As a crane motor's brake wears, its magnet has to move closer to the motor in small steps. Design the spacer that sits between magnet and rear shield; six go in a new brake, so 18,000 a year.

The magnet's seat is a flat ring, 116 mm outside; the shield's reaches further out. The magnet's pilot, 91.9 mm across, passes through. Four M5 screws stand 51 mm from the axis at 45 degrees to the vertical. On one side, level with the axis, two thin leads in a sleeve about 4 mm across leave the pilot sideways, 5 mm in front of the magnet's seat. There the shield has a mouth 6 mm wide, which reaches 53.5 mm from the axis.

The brake's gap is 0.4 mm when set and may grow to 0.8. A fitter then takes spacers out with the leads still connected and the magnet pulled 50 mm back. Splashes reach the outer edge.

Taking out two spacers should bring the gap from 0.8 back to 0.4, so each is 0.2 mm thick. The outer edge gets wet and rust would change the thickness, so it is stainless sheet, laser cut flat.

The ring is 116 mm outside and 92.4 mm inside, 0.25 mm clear of the pilot all round, with four 5.5 mm holes for the screws. A notch 6 mm wide, open to the inside, lets the ring slide past the leads on the pilot and leaves 4.5 mm of ring outside it.

A closed ring could not come off past connected leads, so it is slit through at the bottom, 1 mm wide. The sleeve is thicker than the slit, but sheet this thin twists: the fitter springs the two ends apart and draws the ring off over the leads. The slit points down, where water that gets in can drain.

The model, in build123d:

```python
"""Brake shim. The notch passes the coil's leads as it goes on; slit underneath, so that it twists off over them."""

import math
from build123d import *

CUP_BORE = 92
DUCT_R = 50.5
DUCT_WAY = 180
MOUTH_W = 6
MOUTH_L = 9
SHIM_T = 0.2
SHIM_SLIT = 1
MAGNET_R = 58
MAGNET_BOLT_R = 51
CLEAR = {4: 4.5, 5: 5.5, 6: 6.6, 8: 9}


def polar(r, degrees):
    return r * math.cos(math.radians(degrees)), r * math.sin(math.radians(degrees))


def bolt_circle(r, count=4, start=45):
    return [polar(r, start + 360 * k / count) for k in range(count)]


with BuildPart() as shim:
    with BuildSketch():
        Circle(MAGNET_R)
        Circle(CUP_BORE / 2 + 0.2, mode=Mode.SUBTRACT)
        with Locations(*bolt_circle(MAGNET_BOLT_R)):
            Circle(CLEAR[5] / 2, mode=Mode.SUBTRACT)
        with PolarLocations(DUCT_R - MOUTH_L / 2, 1, DUCT_WAY):
            SlotCenterToCenter(MOUTH_L, MOUTH_W, mode=Mode.SUBTRACT)
        Rectangle(SHIM_SLIT, 2 * MAGNET_R, align=(Align.CENTER, Align.MAX), mode=Mode.SUBTRACT)
    extrude(amount=SHIM_T)

result = shim.part
```
